Wires run through an aluminium tube in the middle of each large robot joint, and twist as the joint turns up to a full turn either way. The tube's ends are turned and sharp. We need something at each end that keeps the insulation whole.

- Tube: bore 32 mm, outside just under 35 mm at the end. At the front it ends behind a lip of the joint's output flange, 2 mm thick and with the same bore, and the part goes in through that lip.
- Wires: two of 5.8 mm and three of 2 to 3 mm, loose, bending away to the side right at the mouth.
- At the rear end, a bearing with a 35 mm bore has to slide over the tube with this part already in place.
- Leave as much of the bore open as possible.
- 4000 a year.

At 4000 a year a small mould pays, and PA6 is smooth and tough against rubbing wires. The part is a flanged sleeve, 7 mm long.

The wall is only 0.8 mm, so a 30.25 mm passage remains of the tube's 32. The sleeve is 31.85 mm outside, which gives a slip fit with room for glue. A flange 1 mm thick covers the tube's end face at the rear, and the edge of the lip at the front. It is 34.6 mm across and no more, because the 35 mm bearing has to pass over it. The inner edge at the mouth, where the wires bend away, is rounded over the full 0.8 mm of the wall.

The sleeve's other end lies inside the tube. Its inner edge stands almost 0.9 mm proud of the tube's bore, and the wires rub over it as they twist. Left square, it would scrape their insulation, so it is rounded by 0.5 mm. The other 0.3 mm of the wall stays flat, as a thinner edge would be hard to fill in the mould.

The part in OpenSCAD (millimetres):

```openscad
// Large cable bush. It keeps the cables off the edges at both ends of the tube.

$fn = 96;

tube_bore = 32;
tube_bearing = 35;

wall = 0.8;
flange = 1;
long = 7;
play = 0.15;
end_round = 0.5;

bush_flange = tube_bearing - 0.4;  // It passes through the tube's bearing.
outer = (tube_bore - play) / 2;
inner = outer - wall;

// The points of a quarter circle about (r, z), counterclockwise from the angle start.
function quarter(r, z, radius, start, steps = 16) =
    [for (k = [0 : steps]) let (a = start + 90 * k / steps) [r + radius * cos(a), z + radius * sin(a)]];

module bush() {
    rotate_extrude()
        polygon(concat(
            quarter(inner + wall, wall, wall, 180),
            [
                [bush_flange / 2, 0],
                [bush_flange / 2, flange],
                [outer, flange],
                [outer, long]
            ],
            quarter(inner + end_round, long - end_round, end_round, 90)  // inside the tube, where the wires twist
        ));
}

bush();
```
